This is the front of a rack's power distribution unit, in a space 4 U (177.8 mm) high. Positions are x, y from the middle of that space. The uprights take M6 screws at (±232.55, ±50.8). A 280 mm deep box of 208 V switchgear, of zinc-plated steel and earthed, hangs behind the panel on M3 threads at (±208, ±64). The unit weighs about 10 kg, centred 140 mm back, and nothing supports its rear. Breaker noses, 306 x 45 mm in all, come through at (26, 7) and reach 9 mm in front of the uprights. Staff must reach the levers, but not what lies behind. A start button with a 16 mm bush sits at (−177, 49). Two snap-in lamps need 12.5 x 19 mm openings at (−177, 8) and (−177, −27). Two handles have M4 threads at x ±221, y 31 and −71, screwed from behind. It stands in a clean, dry corridor; we build 60 a year.

The panel has to carry the unit, close its front and let the breakers through. I use 3 mm aluminium 5052, laser cut flat and powder coated.

Coated all over, the panel would have no sure path to earth, and a loose wire behind it could make it live. So I have the coating masked on the back in two upright strips, 20 mm wide and as high as the panel, centred on the box screws at x ±208. The earthed box's 17 mm flanges are then clamped flat to bare aluminium; round a smaller bare spot, the coating could hold them off it.

It measures 482.6 x 177 mm, which leaves 0.8 mm in its 4 U, so neighbouring panels don't rub. The rack screws pass slots of 10.3 x 6.8 mm, long enough sideways to take up errors between the uprights.

One 308 x 47 mm window serves all the breakers. It clears them by 1 mm all round, too little for a finger, and their noses stand 6 mm proud.

The weight pulls at the upper box screws with 100 × 140 / (2 × 128) = 55 N each. From there to the rack screws is 24.5 mm. If half the panel's height works, less one handle hole, it sees 55 × 24.5 / (84 × 3² / 6) = 11 MPa. The sheet needs no folded edges.

The part in build123d (millimetres):

```python
"""Distribution panel."""

from build123d import *

U = 44.45
PANEL_W, PANEL_T, PANEL_GAP = 482.6, 3, 0.8
HOLE_X = 465.1 / 2
HOLE_STEP = 15.875
RACK_SLOT = (10.3, 6.8)
BAYS = {  # lowest unit, units high, height of the rack screws above and below the middle
    "distribution": (32, 4, 50.8), "subrack": (25, 7, 3 * U - HOLE_STEP), "fans": (24, 1, HOLE_STEP), "supply": (22, 2, 38.1),
    "upper blank": (21, 1, 0), "vent": (20, 1, HOLE_STEP), "middle blank": (19, 1, 0), "interlock": (18, 1, HOLE_STEP),
    "adapter": (14, 4, 50.8), "generator": (7, 4, 50.8), "cover": (5, 2, 38.1), "transformer": (1, 4, 50.8), "lower blank": (0, 1, 0),
    "mains": (20, 4, 50.8), "rear cover": (2, 3, U - HOLE_STEP), "entry": (0, 2, 38.1)}
CLEAR = {2.9: 3.2, 3: 3.4, 4: 4.5, 5: 5.5, 6: 6.6, 10: 11, 12: 13.5}
BUSH_PLAY = 0.3  # of a threaded bush in its panel hole
BOX_NUT_INSET = 9
POLE = 18
NOSE_H = 45
HANDLE_X = 221
HANDLE_HOLES = 51
PDU_BOX = (434, 170, 280)
PDU_SCREWS, PDU_HANDLE_Y = 64, -20
BREAKERS = {  # poles and lever
    **{f"Breaker {poles}P": (poles, f"Breaker lever {poles}P") for poles in (1, 2, 3)},
    **{f"{load} breaker": (poles, f"{load} breaker lever") for load, poles in (("Transformer", 2), ("Chamber pump", 3), ("Load lock pump", 3))}}
BRANCHES = {  # breaker and amps, from the left; the comb gives the poles L1, L2, L3 in turn, and this order loads the lines evenly
    "heaters A": ("Breaker 2P", 4.8), "transformer": ("Transformer breaker", 10.1), "electronics": ("Breaker 2P", 6), "heaters B": ("Breaker 2P", 4.8),
    "RF generator": ("Breaker 3P", 8), "DC supply": ("Breaker 2P", 2), "turbo pump": ("Breaker 2P", 4), "gauges": ("Breaker 1P", 1), "service": ("Breaker 1P", 3)}
BREAKER_POLES, BREAKERS_AT = [BREAKERS[piece][0] for piece, _ in BRANCHES.values()], (26, 7)
BREAKERS_W = sum(BREAKER_POLES) * POLE
START_AT, START_D = (-177, 49), 16
LAMPS_AT, LAMP_CUT = [(-177, 8), (-177, -27)], (12.5, 19)


def pierce(points, d, plane=Plane.XY, depth=1000):
    """Round holes, so deep to both sides of the plane."""
    with BuildSketch(plane) as holes:
        with Locations(*points):
            Circle(d / 2)
    extrude(holes.sketch, depth, both=True, mode=Mode.SUBTRACT)


def cut_out(points, size, plane=Plane.XY, depth=1000, r=0):
    """Rectangular openings, so deep to both sides of the plane."""
    with BuildSketch(plane) as openings:
        with Locations(*points):
            RectangleRounded(*size, r) if r else Rectangle(*size)
    extrude(openings.sketch, depth, both=True, mode=Mode.SUBTRACT)


def corners(w, h, x=0, y=0):
    return [(x + i * w / 2, y + j * h / 2) for i in (-1, 1) for j in (-1, 1)]


def rack_screws(bay):
    return [(x, y) for x in (-HOLE_X, HOLE_X) for y in sorted({-BAYS[bay][2], BAYS[bay][2]})]


def rack_face(bay):
    """Outline of a 19 inch panel with its fixing slots."""
    with BuildSketch() as face:
        RectangleRounded(PANEL_W, BAYS[bay][1] * U - PANEL_GAP, 1)
        with Locations(*rack_screws(bay)):
            SlotOverall(*RACK_SLOT, mode=Mode.SUBTRACT)
    return face.sketch


def box_fixings(size, y):
    return [(s * (size[0] / 2 - BOX_NUT_INSET), h) for s in (-1, 1) for h in sorted({-y, y})]


def handle_holes(y):
    return corners(2 * HANDLE_X, 2 * HANDLE_HOLES, 0, y)


with BuildPart() as panel:
    extrude(rack_face("distribution"), PANEL_T)
    cut_out([BREAKERS_AT], (BREAKERS_W + 2, NOSE_H + 2))
    cut_out(LAMPS_AT, LAMP_CUT)
    pierce([START_AT], START_D + BUSH_PLAY)
    pierce(box_fixings(PDU_BOX, PDU_SCREWS), CLEAR[3])  # the back stays uncoated in upright strips 20 wide along these, for earth
    pierce(handle_holes(PDU_HANDLE_Y), CLEAR[4])

result = panel.part
```
